This tube holds a 6.3 x 78.5 mm glass liner in a gas chromatograph's inlet, at up to 400 °C and 7 bar of helium; 2,000 are needed a year. With z = 0 on the gold-plated disc that it must seal against and on which the liner stands, one M12 x 1 nut draws up the disc (thread at z 1.5 to 8), another at z 13 to 19 presses a heater block of 12.1 mm bore up to a stop at z 62, and an oven flange of 16.1 mm bore is brazed on at z 66 to 69. An M16 x 1 nut at z 71 to 76 presses a flat head onto z 76, over a 6 x 1.5 mm O-ring round the liner (FFKM rubber up to 325 °C, graphite above); the head's 1 mm pin, 6.2 mm left of the axis, reaches 1.5 mm down, and a 2 mm vent tube ends 8 mm behind the axis at z 63.8.

Hot sample vapour and 400 °C call for stainless steel 316. Every main surface is round about one axis, so the body is turned from bar, and the vent and pin holes are drilled in a jig.

The 6.6 mm bore leaves 0.15 mm round the liner, a path for gas to rise to the vent. Just below the M12 thread the tube's wall is 1.8 mm, and 7 bar stresses it by only about 1.7 MPa, at the bore.

The lower end carries a ring 0.6 mm high, chamfered to a land of 0.2 mm. Its area is about 5 mm², so each kilonewton from the nut presses it into the gold at 200 MPa.

At z 62 the outside steps from 12 to 16 mm. This shoulder stops the heater block, and the larger diameter seats the flange and takes the upper thread. An M12 thread that ended at z 19, level with the top of the nut under the block, would leave that nut no travel, and it could bind before the block is tight. So the full thread runs 2 mm further, to z 21, inside the block's bore. The vent leaves between block and flange. At the top, a recess 10 mm wide and 1.2 mm deep squeezes the 1.5 mm O-ring by a fifth.

The part in build123d (millimetres):

```python
"""Inlet body."""

import math
from build123d import *

UP = (0, 0, 1)
DOWN = (0, 0, -1)
RIGHT = (1, 0, 0)
BACK = (0, 1, 0)
ADD = Mode.ADD
CUT = Mode.SUBTRACT


def stand(point, way=UP):
    """The place of a piece whose own z axis points this way."""
    return Plane(origin=point, x_dir=BACK if way[0] else RIGHT, z_dir=way).location


def rods(points, way, d, length, mode=ADD, draft=0):
    """Cylinders from these points along a way; with draft they narrow as they go."""
    with Locations(*[stand(p, way) for p in points]):
        foot = (Align.CENTER, Align.CENTER, Align.MIN)
        if draft:
            Cone(d / 2, d / 2 - length * math.tan(math.radians(draft)), length, align=foot, mode=mode)
        else:
            Cylinder(d / 2, length, align=foot, mode=mode)


def holes(points, way, d, length):
    rods(points, way, d, length, CUT)


def outline(*points, mode=ADD):
    """A polygon in a sketch, whichever way round its corners are listed."""
    turn = sum(a[0] * b[1] - b[0] * a[1] for a, b in zip(points, points[1:] + points[:1]))
    Polygon(*(points if turn > 0 else points[::-1]), align=None, mode=mode)


class Turning:
    """A turned piece along z. Outside and inside are steps (diameter, up to z, kind), from z = start upward.
    kind is a thread's pitch, or FIT for a finished seat; an inside diameter of 0 is solid."""

    def __init__(self, start, outside, inside=(), edge=0.3):
        self.start, self.end, self.edge = start, outside[-1][1], edge
        self.outside, self.inside = self.spans(outside), self.spans(inside or [(0, self.end)])

    def spans(self, steps):
        starts = [self.start, *(s[1] for s in steps)]
        return [(s[0], z, s[1], s[2] if len(s) > 2 else None) for s, z in zip(steps, starts)]

    def contour(self):
        """The outside as (radius, z), with its edges broken; threads start with a chamfer to their root."""
        points, sizes = [], [0, *(s[0] for s in self.outside), 0]
        for i, (d, z0, z1, kind) in enumerate(self.outside):
            size = 0.6 * kind if isinstance(kind, (int, float)) else self.edge
            low, high = (size if d - sizes[n] > 2 * size + 0.1 else 0 for n in (i, i + 2))
            points += [(d / 2 - low, z0), (d / 2, z0 + low), (d / 2, z1 - high), (d / 2 - high, z1)]
        return list(dict.fromkeys(points))

    def bore(self):
        return list(dict.fromkeys((d / 2, z) for d, z0, z1, _ in self.inside for z in (z0, z1)))

    def revolve(self):
        with BuildSketch(Plane.XZ) as section:
            outline(*self.contour(), *self.bore()[::-1])
        revolve(section.sketch, Axis.Z)

    def threads(self):
        return [{"male": male, "d": d, "pitch": kind, "from": [0, 0, z0], "to": [0, 0, z1]}
                for male, steps in ((True, self.outside), (False, self.inside))
                for d, z0, z1, kind in steps if isinstance(kind, (int, float))]


FIT = "fit"
BLOCK_Z = (19, 62)
THREAD_END = BLOCK_Z[0] + 2  # inside the block's bore, so that the nut under the block has travel left to tighten it
VENT_Z = 63.8
SEAL_RING = (8.8, 7.8, 0.6)  # outside, bore, height: its chamfer leaves a land of 0.2, which bites into the gold seal
INLET_BODY = Turning(0, [(SEAL_RING[0], SEAL_RING[2]), (10.2, 3), (12, THREAD_END, 1), (12, BLOCK_Z[1]), (16, 69, FIT), (16, 76, 1)],
                     [SEAL_RING[1:], (6.6, 74.8), (10, 76)])
INSERT_PIN_AT, INSERT_PIN_HOLE = (-6.2, 0), 1.1  # the pin keeps the head from turning with its nut

with BuildPart() as body:
    INLET_BODY.revolve()
    holes([(0, 0, VENT_Z)], BACK, 2, 9)  # split vent
    holes([(*INSERT_PIN_AT, INLET_BODY.end)], DOWN, INSERT_PIN_HOLE, 2.5)

result = body.part
```
